Each rear wheel leg of our tool carrier screws up against a plate in the chassis. Please design that plate; one pattern should serve left and right.

From the wheel's centre, with x along the robot and y outward:

- The leg's top has six holes for M16 screws, at x = ±85 and y = −100, 10 and 120. It is 25 mm thick, and its inner edge lies at y = −148.
- Two 10 mm dowel holes in it, at x = ±120, y = −45, fix the wheel's toe.
- Hoses rise through an opening 86 mm square, centred at y = 265.
- Chassis ribs stand at x = ±180, and sills at y = −152 and +532. The plate is joined to all four, flush with their lower edges.

The wheel carries up to 15.7 kN, and a side force of 9.4 kN acts 920 mm below the plate. Mud and water reach it. 100 a year.

The side force gives 9.4 × 0.92 = 8.6 kNm. Tipping about the leg's inner edge, the farthest pair of screws sees about 12 kN each, which is light for M16. A 20 mm plate gives them 1.25 diameters of thread, so no nuts are needed inside the closed chassis.

The plate is a plain rectangle, 360 × 684 mm, that fills the space between ribs and sills. Welded on all four sides, it passes the moment into the chassis instead of bending alone. It closes the chassis, so it is welded from below, and the leg's top comes within 4 mm of the inner sill's seam: the weld must be ground flush there. Square edges would leave no groove for such a weld, and grinding would take it off. So the plate's lower edges have a 6 mm bevel at 45° all round, which keeps a throat of 4 mm in the ground seam. The leg's top laps the filled groove by 2 mm, and sits flat on it once it is ground. S355 is used for the threads as much as for the plate.

Screw and dowel holes are finished in a jig after welding, since heat would shift them. The dowels stand 240 mm apart, so a small error in a hole turns the wheel very little.

The hose opening has 12 mm corner radii. Every hole goes straight through, and the pattern is the same ahead of the wheel's centre as behind it. So a half turn on the flat makes the other side's, and the bevel stays below.

The part in FreeCAD (millimetres):

```python
"""Rear seat. The rear leg screws to it from below; two dowels set the wheel's toe.
Here the wheel's centre is at x = 1880, y = 190, and y runs inward; z = 0 is the middle of the plate's thickness"""

import FreeCAD as App
import Part
from FreeCAD import Vector

SIDES = (-1, 1)
TRACK = 3650
REAR_X = 1880
HEAVY = 20
HOSE_Y = 265
HOSE_WINDOW = 86
REAR_BOLTS, REAR_DOWELS = [(x, y) for x in (-85, 85) for y in (-100, 10, 120)], [(k * 120, -45) for k in SIDES]
MODULE_W = 700
MODULE_Y = 2015
WHEEL_V = MODULE_Y - TRACK / 2
TRAY_T = 8
REAR_SEAT = (1700, 2060)
DOWEL_D = 10
WELD_BEVEL = 6


def circles(d, spots):
    return [Part.makeCylinder(d / 2, HEAVY, Vector(x, y, -HEAVY / 2)) for x, y in spots]


width = MODULE_W - 2 * TRAY_T
seat = Part.makeBox(REAR_SEAT[1] - REAR_SEAT[0], width, HEAVY, Vector(REAR_SEAT[0], -width / 2, -HEAVY / 2))
bottom_edges = [e for e in seat.Edges if e.CenterOfMass.z < -HEAVY / 2 + 0.01]
seat = seat.makeChamfer(WELD_BEVEL, bottom_edges)  # groove for the weld, which is ground flush below

window = Part.makeBox(HOSE_WINDOW, HOSE_WINDOW, HEAVY,
                      Vector(REAR_X - HOSE_WINDOW / 2, WHEEL_V - HOSE_Y - HOSE_WINDOW / 2, -HEAVY / 2))
window = window.makeFillet(12, [e for e in window.Edges if abs(e.CenterOfMass.z) < 0.01])

holes = circles(16, [(REAR_X + x, WHEEL_V - y) for x, y in REAR_BOLTS])
holes += circles(DOWEL_D, [(REAR_X + x, WHEEL_V - y) for x, y in REAR_DOWELS])

result = seat.cut(holes + [window])
Part.show(result)
```
